Floor board of a glued cabinet, 1,200 wide and 400 mm deep, that carries a workbench. Sizes in mm from the middle of the rear edge and the underside.

- Sides, 20 thick, finish flush with both ends. Each has 12 tails at 32 pitch, the first 24 from the rear: 18 long, 17 wide at the tip, 8° flanks, R3 roots, in the outer 12 of the thickness. The inner 8 ends square, 18 above the underside.
- Back panels: 4.4 thick tongues centred 6.8 from the rear, reaching down to 12.5 above the underside.
- Divider over the middle: 8 mm dowels, 40 and 360 from the rear, entering 12.
- Corner feet, 40 across, with M8 threads on their axes: 540 either side, 40 and 360 from the rear.
- Centre foot 200 from the rear; its M8 stud stands up 15.
- Up to 1,000 N comes down the divider.
- Heated rooms; 2,000 a year.

The board ties both sides, the divider and five feet together, so most of its work is joints. I make it from edge-glued ash, 20 mm thick, with the grain running side to side. That leaves 4 mm above the 16 mm deep hole for the centre foot's threaded insert.

The tails are 18 long, so a 2 mm housing at each end brings the sides' square shoulders down to the right level. The board is routed lying flat with an 8° cutter, which leaves round socket ends. These run 6.5 mm past the tails, and the shoulders cover them from above. The sockets are 17.1 wide at the mouth for glue, and their upper rims are rounded R3 to match the tail roots.

The back groove is 5 wide and 7.5 deep. It stops 10 mm short of each end, so it does not show outside. Foot screws pass through 9 mm holes, countersunk to keep the cabinet floor flat. The long edges are rounded 1.5 mm.

CAD program (FreeCAD, mm):

```python
"""Bottom."""

import math

import FreeCAD as App
import Part
from FreeCAD import Vector

T, WIDTH = 20, 1200
EDGE_R = 1.5
GLUE_PLAY = 0.1
DOWEL_ROOM = 1
CAB_D = 400
INNER_X = WIDTH / 2 - T
TAILS, TAIL_PITCH, TAIL_TIP, TAIL_ANGLE, CORNER_R = 12, 32, 17, 8, 4
HOUSING, TAIL_T = 2, 12  # each side stands in a shallow housing, and its shoulder covers the sockets' round ends
TAIL_R, SOCKET_R = 3, 6.5  # both boards are routed lying flat, so the joint's corners are round
TAIL_H = T - HOUSING
STRETCHER_W = 80
STRETCHER_Y = (-STRETCHER_W / 2, STRETCHER_W / 2 - CAB_D)
DOWEL_D = 8
DOWEL_IN_FACE = 12
FACE_DOWEL = (DOWEL_D + GLUE_PLAY, DOWEL_IN_FACE + DOWEL_ROOM)  # hole diameter and depth
BACK_T = 9
TONGUE = 4.4
GROOVE_W = 5
GROOVE_DEPTH = 7.5
GROOVE_Y, GROOVE_L = TONGUE / 2 - BACK_T, WIDTH - T
LEG_X = 540
FEET = [(x, y) for x in (-LEG_X, LEG_X) for y in (-40, -360)]
PROP_Y = -CAB_D / 2
CLEAR_8 = 9
SINK_8 = 17.9
INSERT_DEPTH = 16
INSERT_8_HOLE = 10.5
BOTH = (-1, 1)
TAIL_Y = [(i - (TAILS - 1) / 2) * TAIL_PITCH - CAB_D / 2 for i in range(TAILS)]
UP, DOWN = Vector(0, 0, 1), Vector(0, 0, -1)


def is_rim(edge):
    """Whether an edge is part of a socket's rim in the housing."""
    c = edge.CenterOfMass
    return (abs(c.z - TAIL_H) < 0.1
            and 1 - CAB_D < c.y < -1
            and INNER_X + 1 < abs(c.x) < WIDTH / 2 - 1)


def join_arcs(arcs):
    """Closed wire through the arcs, with straight lines between them."""
    edges = []
    for arc, following in zip(arcs, arcs[1:] + arcs[:1]):
        start = arc.valueAt(arc.LastParameter)
        end = following.valueAt(following.FirstParameter)
        edges += [arc, Part.makeLine(start, end)]
    return Part.Wire(edges)


def socket_outline(z):
    """Outline of a socket at height z, centred on the Z axis."""
    r = SOCKET_R - z * math.tan(math.radians(TAIL_ANGLE))
    x, y = TAIL_T, (TAIL_TIP + GLUE_PLAY) / 2 - SOCKET_R
    corners = [(x, y), (-x, y), (-x, -y), (x, -y)]
    return join_arcs([
        Part.makeCircle(r, Vector(cx, cy, z), UP, 90 * i, 90 * (i + 1))
        for i, (cx, cy) in enumerate(corners)
    ])


end = [(WIDTH / 2, 0), (WIDTH / 2, TAIL_H), (INNER_X, TAIL_H), (INNER_X, T)]
points = [Vector(x, 0, z) for x, z in end + [(-x, z) for x, z in reversed(end)]]
profile = Part.Face(Part.makePolygon(points + points[:1])).extrude(Vector(0, -CAB_D, 0))
profile = profile.makeFillet(
    CORNER_R,
    [e for e in profile.Edges if e.BoundBox.YLength > 1 and e.CenterOfMass.z < 0.1],
)

socket = Part.makeLoft([socket_outline(0), socket_outline(TAIL_H)], True, True)
sockets = [socket.translated(Vector(s * WIDTH / 2, y, 0)) for s in BOTH for y in TAIL_Y]

bottom = Part.makeBox(WIDTH, CAB_D, T, Vector(-WIDTH / 2, -CAB_D, 0))
bottom = bottom.makeFillet(EDGE_R, [e for e in bottom.Edges if e.BoundBox.XLength > 1])
bottom = bottom.common(profile).cut(sockets)
bottom = bottom.makeFillet(TAIL_R, [e for e in bottom.Edges if is_rim(e)])

# back groove, foot screws and divider dowels
groove_x = (GROOVE_L - GROOVE_W) / 2
groove = Part.Face(join_arcs([
    Part.makeCircle(GROOVE_W / 2, Vector(groove_x, GROOVE_Y, T), UP, -90, 90),
    Part.makeCircle(GROOVE_W / 2, Vector(-groove_x, GROOVE_Y, T), UP, 90, 270),
])).extrude(Vector(0, 0, -GROOVE_DEPTH))
bottom = bottom.cut(groove)
for x, y in FEET:
    bottom = bottom.cut(Part.makeCylinder(CLEAR_8 / 2, T + 2, Vector(x, y, -1)))
    bottom = bottom.cut(Part.makeCone(SINK_8 / 2, 0, SINK_8 / 2, Vector(x, y, T), DOWN))
dowel_d, dowel_depth = FACE_DOWEL
for y in STRETCHER_Y:
    bottom = bottom.cut(Part.makeCylinder(dowel_d / 2, dowel_depth, Vector(0, y, T), DOWN))

# centre foot insert
bottom = bottom.cut(Part.makeCylinder(INSERT_8_HOLE / 2, INSERT_DEPTH, Vector(0, PROP_Y, 0)))

result = bottom
Part.show(result)
```
